A small teaching robot has two decks above its electronics, 4,000 pieces a year in all. Both rest on M3 hexagon posts, 4.7 mm across flats, at 140 x 70 mm about the deck's centre, and are clamped there without washers by about 85 N; the smallest post end face is a ring, 4.63 mm outside and 3.4 mm inside. The lower deck carries a 165 g battery on two M3 screws at x = ±20 mm, y = 0, and lets two 1.4 mm leads down near x = -58, y = -24 mm. On the upper one, users place up to 0.3 kg. Students should see the circuits below, and a radio beneath must not be screened. The robot may be 100 mm deep, and its tyres begin at x = ±78 mm.

Seeing through the deck and letting radio through both point to clear acrylic. It is cut by laser from masked sheet, and one pattern serves both levels, so there is one part to stock.

The outline is 150 x 80 mm. At 4 mm thick, 3 N in the middle of the 140 mm span gives 3 x 140 / 4 = 105 N mm, or 0.5 MPa.

Clamping is harder on acrylic than the load. The post holes are therefore a close 3.2 mm, smaller than the 3.4 mm inside the ring, so that its full 7.7 mm² bears: 85 N makes 11 MPa.

Four slots of 19 x 7 mm, placed symmetrically, pass the leads whichever way round the deck is fitted. The battery screws have 4 mm holes, which need no exact alignment. The remaining holes are free for users' own additions.

CAD program (FreeCAD, mm):

```python
"""Deck."""

import FreeCAD as App
import Part
from FreeCAD import Vector

PLATE_L = 150
PLATE_W = 80
PLATE_CORNER = 4
DECK_T = 4
POST_PITCH, BOARD_PITCH, BRACKET_PITCH = (140, 70), (90, 70), (24, 30)
BRACKET_HOLES_X, SPARE_HOLES_X, SPARE_PITCH, HOLDER_SCREW_PITCH = 51.5, 62.25, (14.5, 15.5), 40
SCREW_HOLE, CUT_HOLE, WIDE_HOLE = 3.2, 3.4, 4  # for M3: close, usual and wide
MARK_AT = (9, -35)
MARK_HOLE, MARK_PITCH = 2.9, 4.6  # the least hole and web that the laser cuts in the decks
SLOT_AT = (58.3, 24)
DECK_SLOT = (19, 7)
PITCH = 2.54


def corners(pitch, x=0, y=0):
    return [(x + i * pitch[0] / 2, y + j * pitch[1] / 2) for i in (-1, 1) for j in (-1, 1)]


def row(count, pitch=PITCH):
    return [(k - (count - 1) / 2) * pitch for k in range(count)]


BRACKET_SCREWS = [p for s in (-1, 1) for p in corners(BRACKET_PITCH, s * BRACKET_HOLES_X)]
HOLDER_SCREWS = [(x, 0) for x in row(2, HOLDER_SCREW_PITCH)]


def rounded_plate(length, width, radius, x=0, y=0):
    box = Part.makeBox(length, width, DECK_T, Vector(x - length / 2, y - width / 2, 0))
    return box.makeFillet(radius, [e for e in box.Edges if e.BoundBox.ZLength > DECK_T / 2])


def hole_pattern(post_hole, bracket_hole):
    """All round holes of the deck."""
    spare_holes = corners(SPARE_PITCH, SPARE_HOLES_X) + corners(SPARE_PITCH, -SPARE_HOLES_X)
    mark_holes = [(MARK_AT[0] + x, MARK_AT[1]) for x in row(2, MARK_PITCH)]
    holes = [
        (post_hole, corners(POST_PITCH)),
        (CUT_HOLE, corners(BOARD_PITCH)),
        (bracket_hole, BRACKET_SCREWS),
        (WIDE_HOLE, HOLDER_SCREWS + spare_holes),
        (MARK_HOLE, mark_holes),
    ]
    return [
        Part.makeCylinder(diameter / 2, DECK_T + 2, Vector(x, y, -1))
        for diameter, points in holes
        for x, y in points
    ]


deck = rounded_plate(PLATE_L, PLATE_W, PLATE_CORNER)
slots = [rounded_plate(*DECK_SLOT, 0.6, x, y) for x, y in corners((2 * SLOT_AT[0], 2 * SLOT_AT[1]))]
deck = deck.cut(slots)
deck = deck.cut(hole_pattern(SCREW_HOLE, WIDE_HOLE))

result = deck
Part.show(result)
```
